In a pump's round bowl, 196 mm across inside, this part is the front wall of the passages that slow the water leaving the impeller, and it must let that water round its rim to the front. Seen from the motor, with angles anticlockwise from the right, it locates four 1.5 mm guide vanes by tabs 4 long, centred at radius 87.5 and 105.4° and at radius 90.2 and 60.4°, repeated every 90°; each vane's tail runs from radius 92 at 38° to 97.6 at 20.5° and needs a wall along it, and the bowl has flats 94.5 from the axis at 90° and 95.5 at 60°. It sits on a 51.9 mm pilot against a 54 mm shoulder, in clean water up to 80 °C; the chamber inside the vanes must fill and empty with the pump at rest, and 20,000 pieces are needed a year.

The wall must be closed along the vanes and open elsewhere. A flat plate does this, stamped from 1.5 mm 304 sheet in one tool.

Its rim is 93.5 mm in radius, which leaves a 4.5 mm gap to the bowl for the water and 1 mm at the nearer flat. Four lobes reach out to 97.8 and cover the vanes' tails, with 0.2 mm of play in the bowl. They lie clear of the flats.

Eight slots take the vanes' tabs, so the vanes place themselves for welding. The outermost slots leave a web of about 2.3 mm to the rim, enough for piercing 1.5 mm sheet.

The centre hole is 52 mm, an easy fit on the pilot. Two 2.5 mm holes, at the top and bottom on an 85.5 radius, lie just inside the vanes. Air leaves the chamber by the upper one during filling, and water by the lower one during draining.

The part in FreeCAD (millimetres):

```python
"""Diffuser. The front wall of the guide vanes' passages; the water leaves round its rim, between the four lobes."""

import math

import FreeCAD as App
import Part
from FreeCAD import Vector

SHEET = 2  # thickness of the bowl's wall
BOWL_R = 100
INLET_PILOT = 52
TAB_L, TAB_SHARES = 4, (0.25, 0.75)  # tabs on both edges place each vane between its plates for welding
DIFFUSER_R = 93.5
DIFFUSER_T = 1.5
WEEP_D = 2.5
COVER_PLAY = 0.2
GUIDES = 4
GUIDE_R = 88
GUIDE_TAIL = 30
GUIDE_FROM = 130
THROAT = 3.5
GUIDE_SHIFT = (THROAT + DIFFUSER_T) / 2
COVER_R = BOWL_R - SHEET - COVER_PLAY
Z = Vector(0, 0, 1)
GUIDE_PLACES = [App.Placement(Vector(), App.Rotation(Z, GUIDE_FROM + i * 360 / GUIDES)) for i in range(GUIDES)]


def on_guide(share):
    """A place on the hollow side of a guide vane, that share of the way along its arc, which ends one throat outside the next vane's nose."""
    turn = App.Placement(Vector(-GUIDE_SHIFT, -GUIDE_SHIFT, 0), App.Rotation(Z, -share * 360 / GUIDES))
    return turn * App.Placement(Vector(GUIDE_R, 0, 0), App.Rotation())


def tab_slots(places, on_arc, t):
    """The slots that take the tabs of a set of vanes, t thick."""
    r = 1.25 * t / 2
    h = (TAB_L - 0.4) / 2
    slot = Part.Face(Part.Wire([
        Part.LineSegment(Vector(r, -h, 0), Vector(r, h, 0)).toShape(),
        Part.Arc(Vector(r, h, 0), Vector(0, h + r, 0), Vector(-r, h, 0)).toShape(),
        Part.LineSegment(Vector(-r, h, 0), Vector(-r, -h, 0)).toShape(),
        Part.Arc(Vector(-r, -h, 0), Vector(0, -h - r, 0), Vector(r, -h, 0)).toShape(),
    ])).extrude(Vector(0, 0, t))
    middle = App.Placement(Vector(t / 2, 0, 0), App.Rotation())
    return [slot.transformed((p * on_arc(share) * middle).toMatrix()) for p in places for share in TAB_SHARES]


def on_circle(r, y):
    """The point at height y on the right half of a circle."""
    return Vector(math.sqrt(r**2 - y**2), y, 0)


# a quarter of the outline: the rim, then the lobe
low = -GUIDE_SHIFT - GUIDE_TAIL
tip = Vector(DIFFUSER_R, -math.sqrt(COVER_R**2 - DIFFUSER_R**2), 0)
quarter = [
    Part.Arc(
        Vector(0, -DIFFUSER_R, 0),
        on_circle(DIFFUSER_R, -DIFFUSER_R * math.sqrt(0.5)),
        on_circle(DIFFUSER_R, low),
    ).toShape(),
    Part.LineSegment(on_circle(DIFFUSER_R, low), on_circle(COVER_R, low)).toShape(),
    Part.Arc(on_circle(COVER_R, low), on_circle(COVER_R, (tip.y + low) / 2), tip).toShape(),
    Part.LineSegment(tip, Vector(DIFFUSER_R, 0, 0)).toShape(),
]
outline = Part.Wire([e.transformed(p.toMatrix()) for p in GUIDE_PLACES for e in quarter])
diffuser = Part.Face(outline).extrude(Vector(0, 0, DIFFUSER_T))

holes = [Part.makeCylinder(INLET_PILOT / 2, DIFFUSER_T)]
holes += tab_slots(GUIDE_PLACES, on_guide, DIFFUSER_T)
for y in (GUIDE_R - GUIDE_SHIFT, GUIDE_SHIFT - GUIDE_R):  # vent and drain the impeller's chamber
    holes.append(Part.makeCylinder(WEEP_D / 2, DIFFUSER_T, Vector(0, y, 0)))

result = diffuser.cut(holes)
Part.show(result)
```
